The machine space on top of a freezer draws room air in at the front and blows it out at the rear. Without a partition, warm air would come round to the inlet. Design that partition, 2,000 a year.

Datum: the roof's surface on the cabinet's centre line; right is positive. The partition's rear face stands 124 mm behind the front.
- Above: a removable guard, underside at 357 mm.
- Sides: panels with inner faces 709 mm apart, each with 20 mm wide flanges turned inward along roof and guard.
- Roof: pilot holes for 4.2 mm screws, 12 mm ahead of the rear face, at −230, 0 and 230 mm. The guard has clearance holes straight above them and needs something to screw into.
- Condenser: fins 253 mm wide and 256 high, centred at −50 mm and 151 mm up, 24 mm behind. All inlet air must reach them. The condenser's end plates and its base, 18 mm up, reach to 1 mm from the partition; above the fins the gap is open, and a self-adhesive foam strip, 25 mm deep and 20 high, is there to close it.
- Cables pass at −300, 180 and 270 mm, 20 mm up, in grommets for 22 mm holes.

The air is warm and dry; there is no load beyond the guard's weight.

This is a wall with one large window. I cut it by laser from 1 mm galvanised sheet, which needs no paint up here, and fold it into a channel.

Two 20 mm flanges point forward. The lower one has 5 mm holes for the roof screws. The upper one lies right under the guard at 357 mm and has 3.2 mm pilots, so it also holds the guard up in the middle.

The flanges are 666 mm wide and end 2.5 mm short of the side panels' flanges. The web is wider, 706 mm, and reaches in between those flanges, from 4 to 353 mm up. At each side 1.5 mm stays open, and 3 mm above and below at the panels' flanges: together about 2% of the window.

The window is as wide as the fins, 253 mm, and 246 mm high, so it frames them with 5 mm at top and bottom. The foam strip sticks to the web's rear face, from the window's top edge upward, and closes the 24 mm gap above the fins. Under them 5 mm stays open down to the base, 2% of the window's height. The three 22 mm holes take the grommets.

The model, in OpenSCAD:

```openscad
// Baffle.

$fn = 96;

SHEET = 1;
LAP = 20;  // width of the flanges, here and on the side panels
RELIEF = 2.5;  // from flanges to the side panels' flanges, and from web to the panels' outer faces
LAP_HOLE = 12;  // from a flange's heel to its screws
PILOT = 3.2;  // for 4.2 tapping screws
CLEAR = 5;
WIDTH = 711;
HEIGHT = 2012;
FLOOR_Z = 80;
ROOM_W = 610;
ROOM_H = 1473;
WALL = (WIDTH - ROOM_W) / 2;
BODY_H = ROOM_H + 2 * WALL;

TOP_H = HEIGHT - FLOOR_Z - BODY_H;
PANEL_H = TOP_H - SHEET;

COND_HEIGHT = 256;
COND_COUNT = 80;
COND_PITCH = 3.2;
COND_FIN = 0.2;
COND_LENGTH = (COND_COUNT - 1) * COND_PITCH + COND_FIN;
UNIT_Y = -50;
BAFFLE_X = -124;
BAFFLE_BUSHES = [for (y = [-300, 180, 270]) [y, 20]];
BAFFLE_SCREWS = [for (y = [-230, 0, 230]) [BAFFLE_X + LAP_HOLE, y]];
BASE_H = 18;
COND_RISE = 133;
BUSH_HOLE = 22;

eps = 0.01;

module drill(d, ends, points) {
    for (p = points)
        translate([p[0], p[1], ends[0] - eps])
            cylinder(d = d, h = ends[1] - ends[0] + 2 * eps);
}

module rounded_rectangle(size, radius) {
    offset(r = radius)
        square([size[0] - 2 * radius, size[1] - 2 * radius], center = true);
}

// Rectangle from x and y, rounded at its two left corners
module heel(x, y, radius) {
    hull() {
        for (v = [y[0] + radius, y[1] - radius])
            translate([x[0] + radius, v])
                circle(radius);
        translate([x[1] - radius, y[0]])
            square([radius, y[1] - y[0]]);
    }
}

// Folded sheet with a flange at the top and at the bottom
module fold(length) {
    rotate([90, 0, 0])
        linear_extrude(length, center = true)
            difference() {
                heel([BAFFLE_X, BAFFLE_X + LAP], [0, PANEL_H], 2 * SHEET);
                heel([BAFFLE_X + SHEET, BAFFLE_X + LAP + 2 * SHEET],
                     [SHEET, PANEL_H - SHEET], SHEET);
            }
}

module web_openings() {
    translate([BAFFLE_X - eps, 0, 0])
        rotate([90, 0, 90])
            linear_extrude(SHEET + 2 * eps) {
                translate([UNIT_Y, BASE_H + COND_RISE])
                    rounded_rectangle([COND_LENGTH, COND_HEIGHT - 10], 3);
                for (p = BAFFLE_BUSHES)
                    translate(p)
                        circle(d = BUSH_HOLE);
            }
}

module baffle() {
    web_width = WIDTH - 2 * RELIEF;
    difference() {
        union() {
            fold(WIDTH - 2 * (LAP + RELIEF));
            translate([BAFFLE_X, -web_width / 2, 4])
                cube([SHEET, web_width, PANEL_H - 8]);
        }
        web_openings();
        drill(CLEAR, [0, SHEET], BAFFLE_SCREWS);
        drill(PILOT, [PANEL_H - SHEET, PANEL_H], BAFFLE_SCREWS);
    }
}

baffle();
```
